To know a drive wheel's true steering angle, an absolute multi-turn encoder is driven from the steering ring gear by this part, which carries almost no torque. Below the carrier plate's underside the ring (module 2, 140 straight teeth, 20°) lies from 12 to 34 mm, with its axis 168 mm from the encoder's; the encoder's 10 mm shaft ends at 31 mm and has a flat, 5 mm long and closed at both ends, centred at 7 mm. The ring turns 120° each way and its grease collects dust. The gear must not slip or drop off the hanging shaft, and 300 are needed each year.

With hardly any load, plain C45 is enough: turned, reamed, hobbed and blackened, without hardening.

The 168 mm centres call for 28 teeth, which gives a ratio of exactly 5. Over the 240° range the encoder makes 3.3 turns, which a multi-turn type reads without a reference run. The teeth of this gear are thinned by 0.08 mm. If the ring's are too, the play is 0.16 mm at 140 mm radius, or 0.07° of steering.

The toothed part is 60 mm across and 19 mm wide, narrower than the ring, so it stays within the ring's face when heights vary a little.

A 28 mm hub rises to 30 mm in all, ending 2 mm below the carrier. It puts an M4 set screw opposite the shaft's flat. As the flat is closed at both ends, the screw holds the gear in height as well as in angle.

The model, in CadQuery:

```python
"""Feedback gear, as it hangs: z = 0 is its toothed lower face, 32 mm below the carrier's underside, and z points up."""

import math
import cadquery as cq

LEAD = 0.5  # lead-in chamfer


def polar(r, angle):
    a = math.radians(angle)
    return r * math.cos(a), r * math.sin(a)


STEER_MODULE, FEEDBACK_TEETH = 2, 28
STEER_BACKLASH = 0.08  # off each gear
FEEDBACK_D = STEER_MODULE * (FEEDBACK_TEETH + 2)
FEEDBACK_W = 19
FEEDBACK_H, FEEDBACK_HUB, FEEDBACK_SET_Z = 30, 28, 25
ANGLE_SHAFT = 10


def tooth_gaps(module, teeth, backlash, low, high):
    """What the hob takes between low and high; a tooth stands on +x."""
    pitch, pressure = module * teeth / 2, math.radians(20)
    base, root, tip = pitch * math.cos(pressure), pitch - 1.25 * module, pitch + module + 0.2
    middle = 0.6 * base + 0.4 * tip

    def flank(r, k, side):
        roll = math.acos(min(base / r, 1))
        half = math.pi / 2 / teeth - backlash / 2 / pitch + math.tan(pressure) - pressure - math.tan(roll) + roll
        return polar(r, 360 * k / teeth + side * math.degrees(half))

    gaps = cq.Workplane("XY", origin=(0, 0, low)).circle(tip + 2).moveTo(*flank(root, 0, -1))
    for k in range(teeth):
        if k:
            gaps = gaps.lineTo(*flank(root, k, -1))
        gaps = (
            gaps.lineTo(*flank(base, k, -1))
            .threePointArc(flank(middle, k, -1), flank(tip, k, -1))
            .lineTo(*flank(tip, k, 1))
            .threePointArc(flank(middle, k, 1), flank(base, k, 1))
            .lineTo(*flank(root, k, 1))
        )
    return gaps.close().extrude(high - low)


gear = (
    cq.Workplane("XY")
    .circle(FEEDBACK_D / 2)
    .extrude(FEEDBACK_W)
    .edges("%CIRCLE")
    .chamfer(LEAD)
    .faces(">Z")
    .workplane(origin=(0, 0, FEEDBACK_W))
    .circle(FEEDBACK_HUB / 2)
    .extrude(FEEDBACK_H - FEEDBACK_W)
    .faces(">Z")
    .edges()
    .chamfer(LEAD)
    .faces(">Z")
    .workplane(origin=(0, 0, FEEDBACK_H))
    .hole(ANGLE_SHAFT)
    .edges(cq.selectors.RadiusNthSelector(0))
    .chamfer(LEAD)
)
set_screw = cq.Workplane("YZ", origin=(0, 0, FEEDBACK_SET_Z)).circle(4 / 2).extrude(FEEDBACK_HUB)
gear = gear.cut(set_screw)
gear = gear.cut(tooth_gaps(STEER_MODULE, FEEDBACK_TEETH, STEER_BACKLASH, -1, FEEDBACK_W + 1))

result = gear
```
